- Takes the one screw that makes an oven's service panel need a tool, so that nobody reaches live parts by sliding its latches.
- Datum: the screw's axis, on the panel's inner face; x sideways, y up, z into the cabinet, in mm.
- Panel: 1.2 thick, upper edge at y 7.5. Its top flange is open from x −14 to 14. The screw is M4 × 8.
- Cabinet lintel above the panel: its inner face also lies at z 0, from y 10 up to a bend that starts at y 27.6.
- The panel stands on the sill below, so no weight hangs here; the screw only clamps.
- Dry, near room temperature.
- 500 a year.

Panel and lintel have their inner faces in one plane, so a flat piece can bridge them with no fold. I use a strip of steel DC01, 20 × 34 × 2 mm, welded behind the lintel and hanging below it.

It reaches up to y 26. That gives 16 mm of overlap on the lintel for the weld and stops 1.6 mm short of the bend. The lower end is 8 mm below the screw. At 20 mm wide it leaves 4 mm on each side in the panel's open flange, so the panel can be hung without catching.

The hole is 5.4 mm, for a press-in M4 nut on the back. Two millimetres of sheet alone would hold fewer than three turns of M4 thread, too few for a screw that is undone at every service.

The strip is laser-cut, tumbled to take off its sharp edges, and coated with the welded cabinet.

CAD program (OpenSCAD, mm):

```openscad
// Panel tab. Hangs behind the lintel and takes the panel's screw

$fn = 96;

TAB_T = 2;
CLINCH_HOLE = 5.4;  // M4

eps = 0.01;

// Rectangle with round corners, centred on the origin
module rounded_rectangle(width, height, radius) {
    offset(r = radius)
        square([width - 2 * radius, height - 2 * radius], center = true);
}

difference() {
    translate([0, 9, 0])
        linear_extrude(TAB_T)
            rounded_rectangle(20, 34, 2);
    translate([0, 0, -eps])
        cylinder(d = CLINCH_HOLE, h = TAB_T + 2 * eps);
}
```
